An installer fixes a bare 16 mm² earth conductor, about 5.5 mm thick, beside an M5 screw on a steel plate. A plain washer would turn and let strands escape. Design the piece between screw and conductor.

From the screw's axis:
- plate 1.5 mm thick, with a slot on either side, centred 9.5 mm out, each 3 mm across and 7.6 mm long in the conductor's direction;
- 7.5 mm free behind the plate's rear face;
- under the screw's head, a conical spring washer 11 mm across.

The conductor may be pulled with 100 N. The piece must not turn with the screw, and must stay guided both with a conductor under it and screwed right down without one. It works in cabinet air and is handled with bare fingers. Two per product make 40,000 a year.

The slots invite a saddle: a plate with two legs that run in them. They stop it turning and fence the strands in.

The legs' middles are 19 mm apart, to match the slots. Between the screw and a leg's inner face there is 9.5 - 0.75 - 2.5 = 6.25 mm, enough for the 5.5 mm conductor. Each leg is 7 mm wide in its 7.6 slot.

Legs 8 mm long reach 2.5 mm below the plate's front face with the conductor in place, so they still pass right through it. Screwed down empty, they stand 6.5 mm behind the plate, within the 7.5 free.

With a conductor on one side only, the saddle doesn't lie level. The conductor's middle is over 5 mm from the screw's axis, and nothing bears up the other side. The legs have 0.75 mm of play either way in their slots, whose rear edges are 5.5 + 1.5 = 7 mm down, so the saddle tips by about 6° before they jam, and the screw is then bent as it is tightened. An offcut of the same conductor, about 15 mm long, therefore goes under the other side, and the installer's instructions must say so. The saddle then lies level and the screw is pulled straight. Each side takes half the screw's force: at 2 N·m that is about 2 / (0.2 × 0.005) / 2 = 1000 N. With friction of 0.2 above and below, the conductor holds against 2 × 0.2 × 1000 = 400 N, four times the pull.

The middle is 13 mm long, to press on a good length of strands, with a 5.3 mm hole for the screw. It is stamped and bent from 1.5 mm mild steel, tumbled to take off the burrs, and zinc plated.

CAD program (build123d, mm):

```python
"""Clamp washer. The saddle of an earth screw: its legs run in slots of the earth plate, and keep it from turning and the strands from escaping.
An offcut of the conductor goes under the side that has none, so that the saddle lies level."""

from build123d import *

CLAMP = 13
CLAMP_T = 1.5
CLAMP_R = 1.5
CLAMP_HOLE = 5.3
CLAMP_SPAN = 19
CLAMP_LEG = (7, 8)
CLAMP_BEND = 1
CUT = Mode.SUBTRACT


def about(middle, size):
    return middle - size / 2, middle + size / 2


def pad(xs, ys, zs, draft=0, r=0, mode=Mode.ADD):
    """A rectangle sketched at zs[0] and extruded to zs[1], narrowing by the draft."""
    with BuildSketch(Plane.XY.offset(zs[0])) as plan:
        with Locations((sum(xs) / 2, sum(ys) / 2)):
            Rectangle(abs(xs[1] - xs[0]), abs(ys[1] - ys[0]))
        if r:
            fillet(plan.vertices(), r)
    return extrude(plan.sketch, zs[1] - zs[0], taper=draft, mode=mode)


def pegs(places, diameter, zs, draft=0, mode=Mode.ADD):
    """Circles sketched at zs[0] and extruded to zs[1], narrowing by the draft."""
    with BuildSketch(Plane.XY.offset(zs[0])) as plan:
        with Locations(*places):
            Circle(diameter / 2)
    return extrude(plan.sketch, zs[1] - zs[0], taper=draft, mode=mode)


def holes(places, diameter, zs, draft=0):
    return pegs(places, diameter, zs, draft, CUT)


def bent_strip(corners, thick, radius, wide, plane=Plane.YZ):
    """A strip whose middle follows the corners in that plane, bent to that inside radius."""
    with BuildSketch(plane) as side:
        with BuildLine():
            FilletPolyline(*corners, radius=radius + thick / 2)
        trace(line_width=thick)
    return extrude(side.sketch, wide / 2, both=True)


def clamp_corners():
    left, right = about(0, CLAMP_SPAN)
    return [(left, -CLAMP_LEG[1]), (left, CLAMP_T / 2), (right, CLAMP_T / 2), (right, -CLAMP_LEG[1])]


with BuildPart() as part:
    pad(about(0, CLAMP), about(0, CLAMP), (0, CLAMP_T), r=CLAMP_R)
    bent_strip(clamp_corners(), CLAMP_T, CLAMP_BEND, CLAMP_LEG[0])
    holes([(0, 0)], CLAMP_HOLE, (0, CLAMP_T))

result = part.part
```
